- The hub joins a robot's turret to the inner ring of its main bearing. Datum: the bearing's top face and axis.
- Bearing: bore 115 mm; its inner ring ends at 178 mm, and the outer ring stands still. Screw heads in that outer ring begin at 204 mm.
- Turret: seat 29 mm up, with a centring bore of 160 mm, 3 mm deep; an 8 mm dowel at radius 89 mm, 100° from the front.
- Twelve M8 screws on a 139 mm circle, first at 15°, pass from below into the turret.
- A fixed tube, 112 mm across, rises through the middle. A 112 x 125 x 8 lip seal must close the gap to it, flush with the turret seat.
- An optional stop dog needs two M10 threads at the rear, 8° either side, 13 mm up.
- The fixed base has a zero mark 90° from the front; a drilled mark on the hub's rim must line up with it when the axis stands at zero.
- Peak loads: 1400 N m about the axis, 1500 N m tilting.
- Oil below; 400 a year.

This is a thick ring between two centred faces, so it is turned from C45 tube and then drilled in a jig. A 3 mm lip of 114.97 mm centres it in the bearing, and a 159.9 mm spigot centres the turret.

Only a land 170 mm across touches the bearing. Outside it the underside is cut back by 1 mm, so the 200 mm rim passes over the standing ring without rubbing. At 200 mm it also clears the screw heads by 2 mm and gives the dog's threads depth.

The turret rests on the spigot alone; the rim stays 0.3 mm below it, so one face decides how true it stands. The seal sits in a 125 mm recess at the top, which leaves 2.5 mm of steel to the screw holes.

Friction of the M8 screws carries 12 x 24 kN x 0.12 x 69.5 mm = 2400 N m. Tilting adds 4 x 1500 / (12 x 0.139) = 3.6 kN to the worst screw, well under its preload.

The model, in CadQuery:

```python
"""J1 hub."""

import math
import cadquery as cq

LEAD = 0.5
NIP = 0.3  # the hub's rim stands so far off the turret, which rests on the spigot alone


def polar(radius, angle):
    return radius * math.cos(math.radians(angle)), radius * math.sin(math.radians(angle))


# crossed roller bearing RU178G 115x240x28, sealed
BEARING_BORE, BEARING_WIDTH = 115, 28
BASE_TOP = 252
COLLAR_TOP, HUB_TOP, HUB_D = BASE_TOP + BEARING_WIDTH, 306, 200
HUB_SEAT = HUB_TOP + 3  # the top of the hub's spigot, on which the turret stands
J1_TUBE_D = 112
SEAL_D, SEAL_WIDTH = 125, 8
TURRET_DOWEL = [polar(89, 100)]
HUB_HEIGHT, HUB_RIM, HUB_PILOT = HUB_SEAT - COLLAR_TOP, HUB_TOP - NIP - COLLAR_TOP, 160  # the rim stays clear of the turret
LIP_BORE, LIP_D, LIP_LENGTH = J1_TUBE_D + 0.6, BEARING_BORE - 0.03, 3  # the lip that centres the hub in the bearing
SPIGOT_D = HUB_PILOT - 0.12

# half section: (radius, height)
HUB_PROFILE = [
    (LIP_D / 2 - LEAD, -LIP_LENGTH),
    (LIP_D / 2, -LIP_LENGTH + LEAD),
    (LIP_D / 2, 0),
    (170 / 2, 0),
    (170 / 2, 1),
    (HUB_D / 2, 1),
    (HUB_D / 2, HUB_RIM),
    (SPIGOT_D / 2, HUB_RIM),
    (SPIGOT_D / 2, HUB_HEIGHT - LEAD),
    (SPIGOT_D / 2 - LEAD, HUB_HEIGHT),
    (SEAL_D / 2 + LEAD, HUB_HEIGHT),
    (SEAL_D / 2, HUB_HEIGHT - LEAD),
    (SEAL_D / 2, HUB_HEIGHT - SEAL_WIDTH),
    (LIP_BORE / 2, HUB_HEIGHT - SEAL_WIDTH),
    (LIP_BORE / 2, -LIP_LENGTH),
]

hub = cq.Workplane("XZ").polyline(HUB_PROFILE).close().revolve(360, (0, 0, 0), (0, 1, 0))

# clearance holes for the M8 ring bolts
hub = hub.cut(cq.Workplane("XY").polarArray(139 / 2, 15, 360, 12).circle(9 / 2).extrude(HUB_HEIGHT))

# reamed hole for the turret's dowel
hub = hub.cut(cq.Workplane("XY", origin=(0, 0, HUB_RIM)).pushPoints(TURRET_DOWEL).circle(8 / 2).extrude(-13))

# M10 threads, 14 deep, for the dog of the optional J1 stop
for a in (172, 188):
    rim = cq.Plane(origin=(*polar(HUB_D / 2, a), 13), xDir=(0, 0, 1), normal=(*polar(1, a), 0))
    hub = hub.cut(cq.Workplane(rim).circle(8.5 / 2).extrude(-17.3))
    hub = hub.cut(cq.Workplane(rim).circle(10 / 2).extrude(-14))

# A zero mark: an axis is mastered where its two marks line up.
mark = (
    cq.Workplane("XY", origin=(0, HUB_D / 2, 6))
    .polyline([(0, 1), (1.5, 1), (1.5, -2), (0, -2.9)])
    .close()
    .revolve(360, (0, 0, 0), (0, 1, 0))
)

result = hub.cut(mark)
```
